This adapter joins a prosthetic foot's carbon spring to the wearer's receiver, which needs a dome of 25 mm radius and, with its top 32 mm above the dome's centre, a four-sided pyramid 17 mm across flats at the top, 11 mm high, with faces at 15°. From that centre, the spring's rear face lies 6.3 mm behind and 4.1 below at the upper bolt, and 4.3 behind and 27 below at the lower one; it leans back by 5° against the pyramid's axis, and the spring's top, square to it and rounded to 8 mm behind, ends 12.5 mm above the upper bolt. Two 3/8-16 bolts stick 10.4 mm out of that face with 15.7 kN each, running puts 3,070 N on the ball 110 mm ahead, sweat and salt water get in, and 400 are needed a year.

The ball's lever makes 3,070 × 0.110 = 338 N m, which the receiver takes between its set screws and the dome, so part of it bends the pyramid's narrow neck. I estimate about 530 MPa there, to be tested. Ti-6Al-4V yields at 830, and unlike steel it doesn't corrode against wet carbon.

Dome and pyramid corners are turned from bar. Milling then cuts the four faces, the side flats 37 mm apart, and the leg. A 2 mm radius eases the neck.

The dome overhangs the spring and sits flat on its top, so that body weight doesn't hang on the bolts. The corner behind has a 7 mm radius, which clears the spring's 8 mm round.

The leg is 12 mm thick at the upper bolt and 14 at the lower, enough for the 10.4 mm of thread. Its tip is rounded to 10 mm about the lower hole, which leaves some 5 mm of metal below the thread.

The model, in FreeCAD:

```python
"""Pyramid adapter."""

import FreeCAD as App
import Part
from FreeCAD import Vector
from math import cos, radians, sin, sqrt, tan

INCH = 25.4
SHANK_LEAN = 9  # the upper clamp leans back
PYRAMID_LEAN = 4
OUTER_R = 45
MAIN_T = 10
LEAVES = [2.2, 2.2, 2.2, 2, 1, 1, 1]  # thicknesses, from the main spring inward
PACK_TOP = 69
BOLT_LOW = 33.5
BOLT_PITCH = 23
BOLT_D = INCH * 3 / 8
DOME_R, BODY_D, BODY_HALF = 25, 44, 18.5
PYRAMID_TOP, PYRAMID_H, PYRAMID_AF, PYRAMID_ANGLE = 32, 11, 17, 15
CORNER_D, CORNER_ANGLE, NECK_R, PYRAMID_EDGE = 22, 17, 2, 0.5  # the pyramid's corners are turned
DOME_CENTRE = (-30, 60)  # ahead of and above the centre of the bend, square to the clamp
THROAT_R, THROAT_EDGE = 7, 0.8
LEG_TIP_R, LEG_TIP_ANGLE = 10, 45  # the leg's round tip and the slope of its sides
LEG_ANGLE = SHANK_LEAN - PYRAMID_LEAN
STACK = [MAIN_T, *LEAVES]
PACK_BACK = -OUTER_R + sum(STACK)
BOLT_HEIGHTS = (BOLT_LOW, BOLT_LOW + BOLT_PITCH)
CLAMP_IN_DOME = App.Placement(Vector(0, *DOME_CENTRE), App.Rotation(Vector(1, 0, 0), LEG_ANGLE)).inverse()

SHOULDER = PYRAMID_TOP - PYRAMID_H  # the flat on the dome that the pyramid stands on
LOW_HOLE = CLAMP_IN_DOME.multVec(Vector(0, PACK_BACK, BOLT_LOW)).z - 1
ADAPTER_FOOT = LOW_HOLE - LEG_TIP_R - 1


def rounded(points, corner, radius):
    """Edges of the line through some points, with one of its corners rounded."""
    tip = points[corner]
    back = (points[corner - 1] - tip).normalize()
    ahead = (points[corner + 1] - tip).normalize()
    half = back.getAngle(ahead) / 2
    start = tip + back * (radius / tan(half))
    end = tip + ahead * (radius / tan(half))
    middle = tip + (back + ahead).normalize() * (radius / sin(half) - radius)
    return [
        *Part.makePolygon(points[:corner] + [start]).Edges,
        Part.Arc(start, middle, end).toShape(),
        *Part.makePolygon([end] + points[corner + 1:]).Edges,
    ]


def adapter_section():
    """Half section of the turned blank: the body, the dome and the cone of the pyramid's corners."""
    rim = BODY_D / 2
    crown = Vector(sqrt(DOME_R**2 - SHOULDER**2), 0, SHOULDER)
    edge = Vector(rim, 0, sqrt(DOME_R**2 - rim**2))
    top = Vector(CORNER_D / 2, 0, PYRAMID_TOP)
    neck = Vector(CORNER_D / 2 - PYRAMID_H * tan(radians(CORNER_ANGLE)), 0, SHOULDER)
    points = [
        edge,
        Vector(rim, 0, ADAPTER_FOOT),
        Vector(0, 0, ADAPTER_FOOT),
        Vector(0, 0, PYRAMID_TOP),
        top - Vector(PYRAMID_EDGE, 0, 0),
        top + (neck - top).normalize() * PYRAMID_EDGE,
        neck,
        crown,
    ]
    dome = Part.Arc(crown, (crown + edge).normalize() * DOME_R, edge).toShape()
    return Part.Face(Part.Wire(rounded(points, 6, NECK_R) + [dome]))


def pyramid_face():
    """What is cut away for one of the four faces that the receiver's set screws bear on."""
    half, slope = PYRAMID_AF / 2, tan(radians(PYRAMID_ANGLE))
    points = [
        Vector(half - 3 * PYRAMID_EDGE, -DOME_R, PYRAMID_TOP + PYRAMID_EDGE),
        Vector(half - PYRAMID_EDGE * slope, -DOME_R, PYRAMID_TOP - PYRAMID_EDGE),
        Vector(half - PYRAMID_H * slope, -DOME_R, SHOULDER),
        Vector(DOME_R, -DOME_R, SHOULDER),
        Vector(DOME_R, -DOME_R, PYRAMID_TOP + PYRAMID_EDGE),
    ]
    waste = Part.Face(Part.Wire(rounded(points + points[:1], 2, NECK_R)))
    return waste.extrude(Vector(0, 2 * DOME_R, 0))


def leg_outline():
    """Front view of the adapter: the side flats, and the leg's tip round the lower bolt."""
    point = LOW_HOLE - LEG_TIP_R / cos(radians(LEG_TIP_ANGLE))
    knee = point + BODY_HALF * tan(radians(LEG_TIP_ANGLE))
    points = [
        Vector(-BODY_HALF, -DOME_R, BODY_D),
        Vector(-BODY_HALF, -DOME_R, knee),
        Vector(0, -DOME_R, point),
        Vector(BODY_HALF, -DOME_R, knee),
        Vector(BODY_HALF, -DOME_R, BODY_D),
    ]
    return Part.Face(Part.Wire(rounded(points + points[:1], 2, LEG_TIP_R)))


def throat_side(x, grown=0):
    """Side view of the room for the pack, under the dome and ahead of the leg."""
    back, top = PACK_BACK + grown, PACK_TOP + grown
    corners = [
        (back - BODY_D, top - 2 * BODY_D),
        (back, top - 2 * BODY_D),
        (back, top),
        (back - BODY_D, top),
    ]
    points = [CLAMP_IN_DOME.multVec(Vector(x, y, z)) for y, z in corners]
    return Part.Wire(rounded(points + points[:1], 2, THROAT_R + grown))


part = adapter_section().revolve(Vector(0, 0, 0), Vector(0, 0, 1), 360)
face = pyramid_face()
for quarter in range(4):
    part = part.cut(face.rotated(Vector(0, 0, 0), Vector(0, 0, 1), 90 * quarter))
# the leg's outline stops at the flat on the back
part = part.common(leg_outline().extrude(Vector(0, DOME_R + BODY_HALF, 0)))
part = part.cut(Part.Face(throat_side(-DOME_R)).extrude(Vector(2 * DOME_R, 0, 0)))
for side in (1, -1):  # the bevel along the throat's edges
    throat = throat_side(side * (BODY_HALF - THROAT_EDGE))
    mouth = throat_side(side * (BODY_HALF + THROAT_EDGE), 2 * THROAT_EDGE)
    part = part.cut(Part.makeLoft([throat, mouth], True, True))
for z in BOLT_HEIGHTS:
    seat = CLAMP_IN_DOME.multVec(Vector(0, PACK_BACK, z))
    axis = CLAMP_IN_DOME.Rotation.multVec(Vector(0, 1, 0))
    part = part.cut(Part.makeCylinder(BOLT_D / 2, DOME_R, seat, axis))  # 3/8-16 UNC

result = part.removeSplitter()
Part.show(result)
```
